This part carries a bare camera board and tilts it 70° up and down. Origin on the tilt axis; x left, y up, z forward, in mm.

Its servo tilts with it: the case fills y −6.1 to 16.7, z ±6.1, and x up to 15.9. The ears are 2.5 thick, their left faces at x 0, with holes at y 19.2 and −8.6, z 0, for 2 × 8 mm thread-forming screws. The output drives against a fixed arm on the right. On the left, a fixed 4 mm pin reaches from an arm at x 18.5 in to 16.2. Both arms end in a 5.3 radius round the axis.

The board is 1.6 thick with its back at z 14.7. Beside the lens it is 32 wide from y 7.5 to 18.3. Above that it is 22 wide and goes on to y 23.2, at its two corners to y 24; below, it widens to 66 and ends at y −12.3. Screw heads, 3.1 across and 1.4 high, stand on its back at x ±10.7, y 12. Other parts there lie below y 1.5 and are up to 3.4 high.

The camera weighs 16 g and may carry 30 g more. Servo stall: 0.15 N m. Users swap cameras without tools. 1,500 a year.

A 1.8 mm plate between servo and camera ties everything together. Its back is at z 6.2, just ahead of the servo's case and 0.9 mm clear of the arms. It is moulded in ABS, stiff enough here and springy enough for clips.

Two posts reach back to the servo's ears. The screws are 27.8 mm apart, so stall puts 150/27.8 = 5.4 N on each. On the left only 2.6 mm is free between servo and arm, so the pivot lug is 1.8 mm thick, with a 4.2 mm hole.

The board rests on two ribs and two round nests, whose 3.4 mm bores take the screw heads and locate the board. This leaves 6.7 mm behind it for its parts. Two clips hook 0.5 mm over its 32 mm wide part. With 8.5 mm of length and a 1.15 mm root, snapping in strains them by about 1.2 %. Windows in the plate under the barbs let the mould form them without slides.

CAD program (FreeCAD, mm):

```python
"""Cradle."""

import math
import FreeCAD as App
import Part
from FreeCAD import Vector

DRAFT = 0.7
LEAD_IN = 0.3
RUNNING_PLAY = 0.2
DIMPLE_DEPTH = 0.15
EAR_HOLES = (-19.2, 8.6)
PILOT_20 = 1.6
TRUNNION_D = 4
CRADLE_W, CRADLE_Y, CRADLE_Z, CRADLE_CORNER = 36, (-5, 32.6), (6.2, 8), (3, 8)
CRADLE_SLOT, CRADLE_SLOT_Y = (17.5, 1.8), 30.4
CRADLE_PANEL, CRADLE_PANEL_Y = (15.5, 2.2), 27.6  # shallow recess under the slot
CLIP_Y, CLIP_T, CLIP_TIP, CLIP_BARB, CLIP_WINDOW = (8, 22.4), 1, 19, 0.6, 2.2
POST_W, POST_L, POST_END, CRADLE_LUG, CRADLE_LUG_R = 5.8, 4.4, -2.2, (16.2, 18), 4.5
NEST_D, NEST_BORE, REST_RIB, REST_RIB_Y = 5.6, 3.4, (8, 1.3), (4, 21)
CAMERA_Z, NECK = (14.7, 16.3), 16
CLIP_CATCH = CAMERA_Z[1] + 0.25
LENS_Y = 12
LENS_SCREW_X = 10.7


def pad(x, y, z, draft=0, corner=0):
    """A rectangular pad or pocket; x, y and z are each (from, to)."""
    (x0, x1), (y0, y1) = sorted(x), sorted(y)
    inset = abs(z[1] - z[0]) * math.tan(math.radians(draft))
    wires = []
    for level, i in ((z[0], 0), (z[1], inset)):
        points = [Vector(x0 + i, y0 + i, level), Vector(x1 - i, y0 + i, level),
                  Vector(x1 - i, y1 - i, level), Vector(x0 + i, y1 - i, level)]
        wires.append(Part.makePolygon(points + points[:1]))
    body = Part.makeLoft(wires, True, True)
    if corner:
        middle = sum(z) / 2
        body = body.makeFillet(corner, [e for e in body.Edges if abs(e.CenterOfMass.z - middle) < 0.01])
    return body


def boss(places, d, z, draft=0):
    """Round bosses or holes along z, d across at z[0]."""
    height = abs(z[1] - z[0])
    end = d / 2 - height * math.tan(math.radians(draft))
    direction = Vector(0, 0, math.copysign(1, z[1] - z[0]))
    return [Part.makeCone(d / 2, end, height, Vector(x, y, z[0]), direction) for x, y in places]


def about(middle, width):
    return middle - width / 2, middle + width / 2


(back, front), (low, high), edge = CRADLE_Z, CRADLE_Y, CRADLE_W / 2
posts = [about(-x + math.copysign(0.1, -x), POST_L) for x in EAR_HOLES]

plate = Part.makeBox(CRADLE_W, high - low, front - back, Vector(-edge, low, back))
plate = plate.makeFillet(CRADLE_CORNER[1], [
    e for e in plate.Edges
    if abs(e.CenterOfMass.y - high) < 0.01 and abs(abs(e.CenterOfMass.x) - edge) < 0.01])
plate = plate.makeFillet(CRADLE_CORNER[0], [
    e for e in plate.Edges
    if abs(e.CenterOfMass.y - low) < 0.01 and abs(e.CenterOfMass.x + edge) < 0.01])
tongue = Part.makeBox(POST_W, low - posts[1][0], front - back, Vector(0, posts[1][0], back))  # tongue for the lower post
cradle = plate.fuse(tongue).removeSplitter()

r = CRADLE_SLOT[1] / 2
end = CRADLE_SLOT[0] / 2
y0, y1 = about(CRADLE_SLOT_Y, CRADLE_SLOT[1])
slot = Part.Wire([
    Part.LineSegment(Vector(r - end, y0, back), Vector(end - r, y0, back)).toShape(),
    Part.Arc(Vector(end - r, y0, back), Vector(end, CRADLE_SLOT_Y, back), Vector(end - r, y1, back)).toShape(),
    Part.LineSegment(Vector(end - r, y1, back), Vector(r - end, y1, back)).toShape(),
    Part.Arc(Vector(r - end, y1, back), Vector(-end, CRADLE_SLOT_Y, back), Vector(r - end, y0, back)).toShape(),
])
cradle = cradle.cut(Part.Face(slot).extrude(Vector(0, 0, front - back)))
cradle = cradle.cut(pad(about(0, CRADLE_PANEL[0]), about(CRADLE_PANEL_Y, CRADLE_PANEL[1]), (front, front - DIMPLE_DEPTH), corner=0.6))

for y in posts:  # carry the tilt servo's ears
    cradle = cradle.fuse(pad((0, POST_W), y, (back, POST_END), DRAFT))

# lug for the fixed pin (the trunnion) on the left
x = CRADLE_LUG[0]
arc = Part.Arc(Vector(x, -CRADLE_LUG_R, 0), Vector(x, 0, -CRADLE_LUG_R), Vector(x, CRADLE_LUG_R, 0)).toShape()
sides = Part.makePolygon([Vector(x, CRADLE_LUG_R, 0), Vector(x, -low, back), Vector(x, low, back), Vector(x, -CRADLE_LUG_R, 0)])
lug = Part.Face(Part.Wire([arc] + sides.Edges)).extrude(Vector(CRADLE_LUG[1] - CRADLE_LUG[0], 0, 0))
lug = lug.common(pad(CRADLE_LUG, about(0, 20), (back, -CRADLE_LUG_R - 1), DRAFT))
cradle = cradle.fuse(lug)
cradle = cradle.cut(Part.makeCylinder((TRUNNION_D + RUNNING_PLAY) / 2, 3, Vector(sum(CRADLE_LUG) / 2 - 1.5, 0, 0), Vector(1, 0, 0)))
cradle = cradle.cut(Part.makeCone((TRUNNION_D + RUNNING_PLAY) / 2 + LEAD_IN, TRUNNION_D / 2, LEAD_IN + RUNNING_PLAY / 2,
                                  Vector(CRADLE_LUG[1], 0, 0), Vector(-1, 0, 0)))
for x in EAR_HOLES:
    cradle = cradle.cut(Part.makeCylinder(PILOT_20 / 2, POST_W + 1, Vector(-0.5, -x, 0), Vector(1, 0, 0)))

for side in (1, -1):
    face = NECK + 0.1
    # clip for the camera's neck
    section = [(face + 0.1, front), (face + CLIP_T + 0.25, front), (face + CLIP_T, CLIP_TIP), (face + 0.2, CLIP_TIP),
               (face - CLIP_BARB, CLIP_CATCH + 0.5), (face - CLIP_BARB, CLIP_CATCH), (face, CLIP_CATCH)]
    points = [Vector(side * x, 0, z) for x, z in section]
    clip = Part.Face(Part.makePolygon(points + points[:1])).extrude(Vector(0, high, 0))
    clip = clip.common(pad(about(0, 2 * CRADLE_W), CLIP_Y, (front, CLIP_TIP), DRAFT))
    cradle = cradle.fuse(clip)
    cradle = cradle.cut(pad((side * (face + 0.1), side * (face + 0.1 - CLIP_WINDOW)), (CLIP_Y[0] - 0.3, CLIP_Y[1] + 0.3), (back, front)))

nests = [(side * LENS_SCREW_X, LENS_Y) for side in (1, -1)]  # take the heads of the lens holder's screws
cradle = cradle.multiFuse(boss(nests, NEST_D, (front, CAMERA_Z[0]), DRAFT))
for bore in boss(nests, NEST_BORE, (CAMERA_Z[0], front), DRAFT):
    cradle = cradle.cut(bore)
for y in REST_RIB_Y:
    cradle = cradle.fuse(pad(about(0, REST_RIB[0]), about(y, REST_RIB[1]), (front, CAMERA_Z[0]), DRAFT))

result = cradle.removeSplitter()
Part.show(result)
```
